Design the adjuster that throttles the cushioning air in a pneumatic cylinder's end cap. It is turned by a screwdriver from the cap's side, through a 4 mm hexagonal hole. Depths are from that side: a smooth 6 mm bore runs from 5.5 to 12 mm, an M5 x 0.5 thread to 18.6 mm and a 4.5 mm room to 20.3 mm; a cone then leads to the rim of a 2 mm orifice at 20.75 mm. A fixed ring at 5.5 mm limits how far the adjuster backs out. Air at up to 16 bar must neither leak past it nor shift its setting, though the machine shakes. It should go from shut to fully open in three to four turns. 10,000 a year.

This is a small screw with a fine point, so it is turned from free-cutting brass C360 and nickel plated.

The point tapers from 2.8 to 1 mm over 3.5 mm. It meets the orifice's rim 13.5 mm from the slotted face, so the needle is shut with that face 7.3 mm deep. From there to the ring at 5.5 mm is 1.8 mm, or 3.6 turns.

The head is 5.9 mm in the 6 mm bore and 4.4 mm long, so its end stays just short of the thread even when shut. Its groove, 1.5 mm wide and 4.4 mm in diameter, takes a 1 mm O-ring cord. The 0.8 mm gap squeezes the cord by 20 %: it seals, and its friction holds the setting. 16 bar on the bore pushes with 45 N, which the thread carries easily, as at least 4 mm of it is always engaged.

The screwdriver slot is 1 mm wide and 1 mm deep.

The model, in build123d:

```python
"""Cushion needle. z = 0 is the slotted face; the point lies toward -z."""

from build123d import *

NEEDLE_THREAD_D = 5
NEEDLE_HEAD_D = 5.9
NEEDLE_HEAD_L = 4.4
NEEDLE_SLOT_W = 1
NEEDLE_SLOT_DEPTH = 1
NEEDLE_GROOVE_AT, NEEDLE_GROOVE_W, NEEDLE_GROOVE_D = 1.8, 1.5, 4.4  # for an O-ring 4.2 x 1
NEEDLE_NECK_D, NEEDLE_THREAD_AT, NEEDLE_THREAD_END = 4.2, 5.9, 10.5
NEEDLE_STEM_D, NEEDLE_CONE_AT, NEEDLE_TIP_D, NEEDLE_L = 2.8, 11.9, 1, 15.4


def outline(corners, plane=Plane.XY):
    """A sketch through corners (u, v) or (u, v, radius)."""
    area = sum(a[0] * b[1] - a[1] * b[0] for a, b in zip(corners, [*corners[1:], corners[0]]))
    with BuildSketch() as sketch:
        Polygon(*[corner[:2] for corner in corners][::1 if area > 0 else -1], align=None)
        for u, v, *radius in corners:
            if radius:
                fillet(sketch.vertices().sort_by_distance((u, v, 0))[0], radius[0])
    return plane * sketch.sketch.faces()[0]


head, groove, neck, thread, stem = NEEDLE_HEAD_D / 2, NEEDLE_GROOVE_D / 2, NEEDLE_NECK_D / 2, NEEDLE_THREAD_D / 2, NEEDLE_STEM_D / 2
groove_end = NEEDLE_GROOVE_AT + NEEDLE_GROOVE_W
profile = [(0, 0), (head, 0), (head, NEEDLE_GROOVE_AT), (groove, NEEDLE_GROOVE_AT), (groove, groove_end), (head, groove_end),
           (head, NEEDLE_HEAD_L - 0.3), (head - 0.3, NEEDLE_HEAD_L), (neck, NEEDLE_HEAD_L), (neck, NEEDLE_THREAD_AT), (thread, NEEDLE_THREAD_AT),
           (thread, NEEDLE_THREAD_END - 0.4), (thread - 0.4, NEEDLE_THREAD_END), (stem, NEEDLE_THREAD_END), (stem, NEEDLE_CONE_AT),
           (NEEDLE_TIP_D / 2, NEEDLE_L), (0, NEEDLE_L)]
with BuildPart() as needle:
    revolve(outline([(r, -depth) for r, depth in profile], Plane.XZ), Axis.Z)
    Box(2 * NEEDLE_HEAD_D, NEEDLE_SLOT_W, 2 * NEEDLE_SLOT_DEPTH, mode=Mode.SUBTRACT)

result = needle.part
```
